This is the floor of a small four-rotor drone. Everything else is built up on it, and the payload is strapped beneath. Datum: centre of the board pattern, nose toward -y, sizes in mm.

- Four arm roots, 6 thick, lie on top within y -39 to 31. Their M3 screws are at (±28, -33.2), (±28, 25.2) and (±15.25, ±15.25).
- Eight posts, 5.6 in diameter with M3 threads, stand at (±16, -111), (±13, ±41) and (±16, 114).
- Two upright camera plates, 2 thick, have feet 10 long and 2.7 deep at (±10.5, -84).
- A tail bracket takes M3 screws at (±11, 105).
- Cable ties, 2.5 x 1, pass through at (±12.5, 75) and (±15, 98 ±3.3).
- Payload: 2 kg at 2.4 g, 47 N. Half may hang 50 mm behind the arm roots.
- Dry outdoor use, landing on gravel.
- 2,000 a year, at low cost.

Arms, posts and tail bracket all meet this part on one level, so it is a flat plate: 3 mm phenolic laminate, routed in one outline without tooling.

The plate is 235 mm long. It is 41 mm wide along the body, enough for the posts, and swells to 67 mm under the arm roots so that the outer screws keep 3.9 mm of material between hole and edge.

Half the payload 50 mm behind the roots gives 23.5 N x 50 mm = 1.2 N m. Across the row of two post holes 34.6 mm of width is left, and 32.7 mm on the faces, where the edges are broken, so the stress is 1,175 / 51 = 23 MPa, against about 100 MPa for the sheet.

All eighteen screw holes are 3.2 mm. The camera feet drop into 2.25 mm wide slots with round ends, which a cutter leaves anyway; the ends locate the feet lengthwise. The tie slots have the same width. Nose and tail are notched, and a 14 mm hole opens the middle.

The strap that holds the 2 kg payload bears on the plate's edges; it would chafe on sharp ones and could let the payload fall. So all edges, those of the slots and the middle hole too, are broken by 0.35 mm on both faces, and the mouths of the screw holes by 0.3 mm. A 90-degree cutter does both, with the plate turned over once.

The part in build123d (millimetres):

```python
"""Bottom plate."""

import math
from build123d import *

M3_CLEAR = 3.2
EDGE_BREAK, LEAD_IN = 0.35, 0.3  # on both faces: the edges, which the payload's strap bears on, and the mouths of the screw holes
BOTTOM_T = 3
SIDE_T = 2
BODY_HALF, NOSE_Y, TAIL_Y = 20.5, -116.5, 119.5
STANDOFFS = [(side * x, y) for x, y in ((16, -111), (13, -41), (13, 41), (16, 114)) for side in (1, -1)]
STACK = 30.5  # the standard 30.5 mm board pattern
STACK_SPOTS = [(sx * STACK / 2, sy * STACK / 2) for sx in (1, -1) for sy in (-1, 1)]
FRONT, REAR = ((123, -88), -30), ((114, 100), 41)
OUTER_SCREW_X = 28
CAMERA_W = 19
TAB_Y = -84
TAB_PLAY = 0.25
TAB_SLOT = 9.2
SIDE_X = (CAMERA_W + SIDE_T) / 2
VTX_SIZE = (24, 28, 7)
TIE_Y, TIE_W, TIE_T = 75, 2.5, 1
DIPOLE_Y = 98
SADDLE_X = 15
SADDLE_W = 5.6
MOUNT_SPOTS = [(11, 105), (-11, 105)]


def outline(corners):
    """A flat shape through corners (x, y, radius)."""
    with BuildSketch(mode=Mode.PRIVATE) as shape:
        with BuildLine():
            Polyline([c[:2] for c in corners], close=True)
        make_face()
        for x, y, r in corners:
            if r:
                fillet(shape.vertices().sort_by_distance((x, y, 0))[0], r)
    face = shape.face()
    return face if face.normal_at().Z > 0 else -face


def both_sides(half):
    return half + [(-x, y, r) for x, y, r in reversed(half)]


def arm_y(arm, x, aside=0):
    """Where a line along the arm, so far aft of its middle, passes x."""
    (mx, my), sweep = arm
    return my + (x - mx) * math.tan(math.radians(sweep)) + aside / math.cos(math.radians(sweep))


OUTER_SPOTS = [(side * OUTER_SCREW_X, arm_y(arm, OUTER_SCREW_X)) for side in (1, -1) for arm in (FRONT, REAR)]
TAB_SPOTS = [(side * SIDE_X, TAB_Y) for side in (1, -1)]
TIE_X = (VTX_SIZE[0] + TIE_T) / 2
DIPOLE_TIE_SPOTS = [(sx * SADDLE_X, DIPOLE_Y + sy * (SADDLE_W + TIE_T) / 2) for sx in (1, -1) for sy in (1, -1)]
WAIST = [(33.5, -39, 5), (33.5, -27, 8), (31, -20, 12), (31, 12, 12), (33.5, 19, 8), (33.5, 31, 5)]

with BuildPart() as plate:
    extrude(outline(both_sides([(8, -86, 4), (8.5, -105, 15), (11.5, NOSE_Y + 1, 4), (BODY_HALF, NOSE_Y + 1, 5), (BODY_HALF, -40, 3), *WAIST,
                                (BODY_HALF, 34, 6), (BODY_HALF, TAIL_Y, 4), (11, TAIL_Y, 4), (10, 111, 3)])), BOTTOM_T)
    with BuildSketch():
        with Locations(TAB_SPOTS):
            SlotCenterToCenter(TAB_SLOT, SIDE_T + TAB_PLAY, rotation=90)
        with Locations((TIE_X, TIE_Y), (-TIE_X, TIE_Y)):
            SlotCenterToCenter(TIE_W, SIDE_T + TAB_PLAY, rotation=90)
        with Locations(DIPOLE_TIE_SPOTS):
            SlotCenterToCenter(TIE_W, SIDE_T + TAB_PLAY)
        Circle(7)
    extrude(amount=BOTTOM_T, mode=Mode.SUBTRACT)
    chamfer([edge for face in plate.faces().filter_by(Axis.Z) for edge in face.edges()], EDGE_BREAK)
    with BuildSketch():  # screw holes
        with Locations(STANDOFFS + STACK_SPOTS + OUTER_SPOTS + MOUNT_SPOTS):
            Circle(M3_CLEAR / 2)
    extrude(amount=BOTTOM_T, mode=Mode.SUBTRACT)
    chamfer([edge for edge in plate.edges().filter_by(GeomType.CIRCLE) if abs(edge.radius - M3_CLEAR / 2) < 0.01], LEAD_IN)

result = plate.part
```
